150 A DC enters our electrolyser stack by three M8 cable lugs. This part takes it from them and spreads it over the back of the first cell, 162 mm square, through graphite foil. At end of life the supply has only about 1 V left for cables and joints.

From the cell's centre, x to the rear, y up:
- Lug bolts: x = 20.5, 45.5 and 70.5, y = 142.5.
- An earthed end plate, behind 5 mm of insulation, ends at y = 110.
- Earthed rods, 13 mm over their sleeves: (-48, 96), (0, 96), (48, 96), and rows at x = ±96. Keep about 1 mm of air round each sleeve, even with a rod 0.5 mm off centre.
- Locating liners: 15.8 mm at (-67, 15), (-67, -50), (67, -15), (67, 50); 11.8 mm at (-67, 53), (67, -53).
- 4 mm dowels: (-71, 69), (71, -69), (65, 75).
- A voltage probe and a thermocouple, for 1.5 mm holes, in the rear edge at y = ±24.

Damp air, 70 °C. 200 a year.

With so little voltage to spare, I choose copper, 5 mm thick. The narrowest place is across the lug holes: (71 − 3 × 8.4) × 5 = 229 mm², so 150 A is 0.66 A/mm². Along the 45 mm tab that costs at most 0.66 × 45 × 0.00002 = 0.0006 V. Nickel plating keeps the contact faces from oxidising in damp air.

The outline is laser-cut. Both faces are then milled, so that the part lies flat on the foil, and so are the liner holes.

The body is 162 mm wide, like the cell, and leaves 8.5 mm of air to the sleeves at x = ±96. The 71 mm tab stands at the rear, over the lug positions, and holds their holes' centres 32.5 mm above the end plate's edge. Three rods pass through the copper. Their 16 mm holes leave 1.5 mm round each sleeve, and still about 1 mm if the rod sits 0.5 mm off. Liner holes of 16 and 12 mm locate the part; 4.5 mm holes clear the dowels.

The model, in FreeCAD:

```python
"""Positive collector."""

import FreeCAD as App
import Part
from FreeCAD import Vector

PLATE = 220
EDGE_BREAK = 0.3
RODS_A_SIDE = 5
ROD_STEP = 48
ROD_LEAD_IN = 1  # at both mouths of every rod hole: twice the step at the sleeve's end
COLLECTOR_T = 5
COLLECTOR_R, TAB_ROOT_R = 1, 2
TAB_W, TAB_H = 71, 45
COLLECTOR_HOLE = 16  # keeps the live copper off the sleeves of the earthed rods
LUG_HOLE = 8.4  # for M8 cable lugs, DIN 46235
LUGS, LUG_STEP, LUG_DOWN = 3, 25, 12.5
PROBE_D, PROBE_SPAN = 1.5, 48  # for a voltage probe and a thermocouple
PROBE_DEPTH = 4  # the positive collector has its pair in the rear edge
CELL = 162
DOWEL_X, DOWEL_Y = 71, 69  # the pair, from the stack's axis
KEY_X, KEY_Y = 65, 75  # the third
DOWEL_GUIDE = 4.5  # in the collectors
PORT_X = -67
WATER_PORT_Y = (15, -50)
GAS_PORT_Y = 53
WATER = dict(liner=16)
GAS = dict(liner=12)
TAB_X, TAB_TOP = (CELL - TAB_W) / 2, PLATE / 2 + TAB_H
ROD_ROW = [(k - (RODS_A_SIDE - 1) / 2) * ROD_STEP for k in range(RODS_A_SIDE)]


def both_halves(points):
    return [*points, *[(-x, -y) for x, y in points]]


WATER_PORTS = both_halves([(PORT_X, y) for y in WATER_PORT_Y])
GAS_PORTS = both_halves([(PORT_X, GAS_PORT_Y)])
PORTS = [(WATER, WATER_PORTS), (GAS, GAS_PORTS)]
DOWELS = [*both_halves([(-DOWEL_X, DOWEL_Y)]), (KEY_X, KEY_Y)]
COLLECTOR_RODS = [(x, ROD_ROW[-1]) for x in ROD_ROW[1:-1]]


def drills(places, diameter):
    return [Part.makeCylinder(diameter / 2, COLLECTOR_T + 2, Vector(x, y, -1)) for x, y in places]


def collector(side):
    """side: 1 for a tab at the rear, -1 for one at the front."""
    edge, step = side * CELL / 2, side * (CELL / 2 - TAB_W)
    corners = [(-edge, -CELL / 2), (edge, -CELL / 2), (edge, TAB_TOP), (step, TAB_TOP), (step, PLATE / 2), (-edge, PLATE / 2)]
    points = [Vector(x, y, 0) for x, y in corners[::side]]
    blank = Part.Face(Part.makePolygon(points + points[:1])).extrude(Vector(0, 0, COLLECTOR_T))

    root = Vector(step, PLATE / 2, COLLECTOR_T / 2)

    def uprights(shape):
        edges = [e for e in shape.Edges if e.BoundBox.ZLength > COLLECTOR_T / 2]
        return sorted(edges, key=lambda e: e.CenterOfMass.distanceToPoint(root))

    blank = blank.makeFillet(COLLECTOR_R, uprights(blank)[1:])
    blank = blank.makeFillet(TAB_ROOT_R, uprights(blank)[:1])

    lugs = [(side * TAB_X + (k - (LUGS - 1) / 2) * LUG_STEP, TAB_TOP - LUG_DOWN) for k in range(LUGS)]
    return blank.cut(drills(COLLECTOR_RODS, COLLECTOR_HOLE) + drills(lugs, LUG_HOLE))


def mouths(plate, places):
    """The edges of the round holes at these places, on both faces of a flat piece."""
    circles = [e for e in plate.Edges if isinstance(e.Curve, Part.Circle)]
    return [e for e in circles if (round(e.Curve.Center.x, 3), round(e.Curve.Center.y, 3)) in places]


side = 1

plate = collector(side)
for port, places in PORTS:
    plate = plate.cut(drills(places, port["liner"]))
plate = plate.cut(drills(DOWELS, DOWEL_GUIDE))

rod_mouths = mouths(plate, COLLECTOR_RODS)
rims = [e for e in plate.Edges if e.BoundBox.ZLength < COLLECTOR_T / 2]
plate = plate.makeChamfer(EDGE_BREAK, [e for e in rims if not any(e.isSame(m) for m in rod_mouths)])
plate = plate.makeChamfer(ROD_LEAD_IN, mouths(plate, COLLECTOR_RODS))

probes = [
    Part.makeCylinder(PROBE_D / 2, PROBE_DEPTH, Vector(side * CELL / 2, y, COLLECTOR_T / 2), Vector(-side, 0, 0))
    for y in (-PROBE_SPAN / 2, PROBE_SPAN / 2)
]
result = plate.cut(probes)
Part.show(result)
```
